Crews swap a robot's battery in the aisle by sliding it level through a rear door. Something must guide it onto its plug and carry it. Datum: the middle of the battery's underside, with the door at the rear.

- Battery: 300 × 170 × 145 mm, 9.5 kg.
- Plug: its flange is 7 mm thick and fills the space from the battery's front face to the plug's seat, 157 mm ahead. Its centre is 30 mm to the right and 42 mm up. Behind the seat its body is 52 × 22 mm. Two M4 threads sit 35 mm to each side of its centre.
- The plug's nose floats and corrects 2.5 mm sideways.
- Two steel crossbars lie 2 mm below the battery's underside.
- The rear wall is 155 mm behind the datum, and other units stand 181 mm ahead.
- A hurried push may reach 300 N.
- 20 a year.

One piece should both guide the battery and hold the plug, so that their positions depend on one set of folds. I cut it from 2 mm S235 and fold three sides. It welds straight onto the crossbars.

The side walls are 24 mm high and 175 mm apart inside. That leaves the battery 2.5 mm on each side, as much as the plug's nose can correct. The rear edge is open, 3 mm behind the battery.

The front wall rises to 70 mm. It has a 53 × 23 mm window for the plug's body and two 4.5 mm holes for its screws. A 300 N push, 42 mm up, bends its foot with 12.6 N·m. Over 160 mm of width that is 118 MPa, half of the yield strength.

The side walls stop 10 mm before the front wall's outer face, so the folds don't collide at the corners.

The part in build123d (millimetres):

```python
"""Battery tray."""

from functools import cache
from math import acos, sin, tan
from types import SimpleNamespace as Sizes
from build123d import *

CLEAR = {2: 2.4, 2.5: 2.9, 3: 3.4, 4: 4.5, 5: 5.5, 6: 6.6, 8: 9, 10: 11, 12: 12.5}
BATTERY = (300, 170, 145)
TRAY_T = 2
TRAY_H = 24
TRAY_WALL = 70
TRAY_TAIL = 3
TRAY_PLAY = 2.5
PLUG = Sizes(y=-30, z=42, flange=(84, 30, 7), nose=(50, 20, 14), body=(52, 22, 20), screws=70, sockets={"plus": 14, "minus": -14})  # from the battery's middle and underside
UP = (0, 0, 1)
BACK = (-1, 0, 0)
UNDER = (Align.CENTER, Align.CENTER, Align.MAX)


def corners(w, h, x=0, y=0):
    return [(x + i * w / 2, y + j * h / 2) for i, j in ((1, 1), (-1, 1), (-1, -1), (1, -1))]


def outline(points, plane=Plane.XY):
    """A closed sketch through (x, y) corners. A third number rounds the corner, or chamfers it if negative."""
    path = []
    for k, p in enumerate(points):
        here, before, after = Vector(*p[:2]), Vector(*points[k - 1][:2]), Vector(*points[(k + 1) % len(points)][:2])
        a, b = (before - here).normalized(), (after - here).normalized()
        half, size = acos(a.dot(b)) / 2, p[2] if len(p) > 2 else 0
        back = size / tan(half) if size > 0 else -size
        crown = here + (a + b).normalized() * (size / sin(half) - size) if size > 0 else None
        path.append((here + a * back, crown, here + b * back))
    with BuildSketch(plane) as sketch:
        with BuildLine():
            for k, (start, crown, end) in enumerate(path):
                if crown is not None:
                    ThreePointArc(start, crown, end)
                elif (end - start).length > 1e-6:
                    Line(start, end)
                if (path[(k + 1) % len(path)][0] - end).length > 1e-6:
                    Line(end, path[(k + 1) % len(path)][0])
        make_face()
    return sketch.sketch


def slab(points, t, plane=Plane.XY, mode=Mode.ADD):
    extrude(outline(points, plane), t, dir=plane.z_dir, mode=mode)


def rounded(points, r):
    return [(*p, r) for p in points]


def bent(path, t, r):
    """The section of a bent strip: path is one face, the metal lies to its left, and r is the inner radius."""
    ways = [(Vector(*b) - Vector(*a)).normalized() for a, b in zip(path, path[1:])]
    lefts = [Vector(-w.Y, w.X) for w in ways]
    face, other = [path[0]], [tuple(Vector(*path[0]) + lefts[0] * t)[:2]]
    for k in range(1, len(path) - 1):
        to_left = ways[k - 1].cross(ways[k]).Z > 0
        mitre = (lefts[k - 1] + lefts[k]) * (t / (1 + lefts[k - 1].dot(lefts[k])))
        face.append((*path[k], r + t * to_left))
        other.append((*tuple(Vector(*path[k]) + mitre)[:2], r + t * (not to_left)))
    return [*face, path[-1], tuple(Vector(*path[-1]) + lefts[-1] * t)[:2], *other[::-1]]


def facing(way, at, x_dir=None):
    """A plane through a point that looks along a direction. Upright planes have their y up."""
    return Plane(at, x_dir or ((1, 0, 0) if abs(way[2]) == 1 else Vector(UP).cross(Vector(way))), way)


def drill(plane, points, d, depth):
    with Locations(*[plane.location * Pos(*p) for p in points]):
        Cylinder(d / 2, depth, align=UNDER, mode=Mode.SUBTRACT)


PLUG_SEAT = facing(BACK, (BATTERY[0] / 2 + PLUG.flange[2], PLUG.y, PLUG.z))  # in the battery's coordinates
PLUG_SCREWS = [(way * PLUG.screws / 2, 0) for way in (-1, 1)]


@cache
def make_battery_tray():
    """Its sides guide the battery, and its front wall carries the plug. Z = 0 is the battery's underside."""
    half, rear, front, wall = BATTERY[1] / 2 + TRAY_PLAY + TRAY_T, -BATTERY[0] / 2 - TRAY_TAIL, PLUG_SEAT.origin.X + TRAY_T, BATTERY[1] - 10
    with BuildPart() as tray:
        slab(bent([(-half, TRAY_H), (-half, -TRAY_T), (half, -TRAY_T), (half, TRAY_H)], TRAY_T, TRAY_T), front - 10 - rear, Plane.YZ.offset(rear))
        slab(bent([(rear, -TRAY_T), (front, -TRAY_T), (front, TRAY_WALL)], TRAY_T, TRAY_T), wall, Plane.XZ.offset(-wall / 2))
        slab(rounded(corners(PLUG.body[0] + 1, PLUG.body[1] + 1), 2), TRAY_T, PLUG_SEAT.offset(-TRAY_T), Mode.SUBTRACT)
        drill(PLUG_SEAT, PLUG_SCREWS, CLEAR[4], TRAY_T)
    return tray.part


result = make_battery_tray()
```
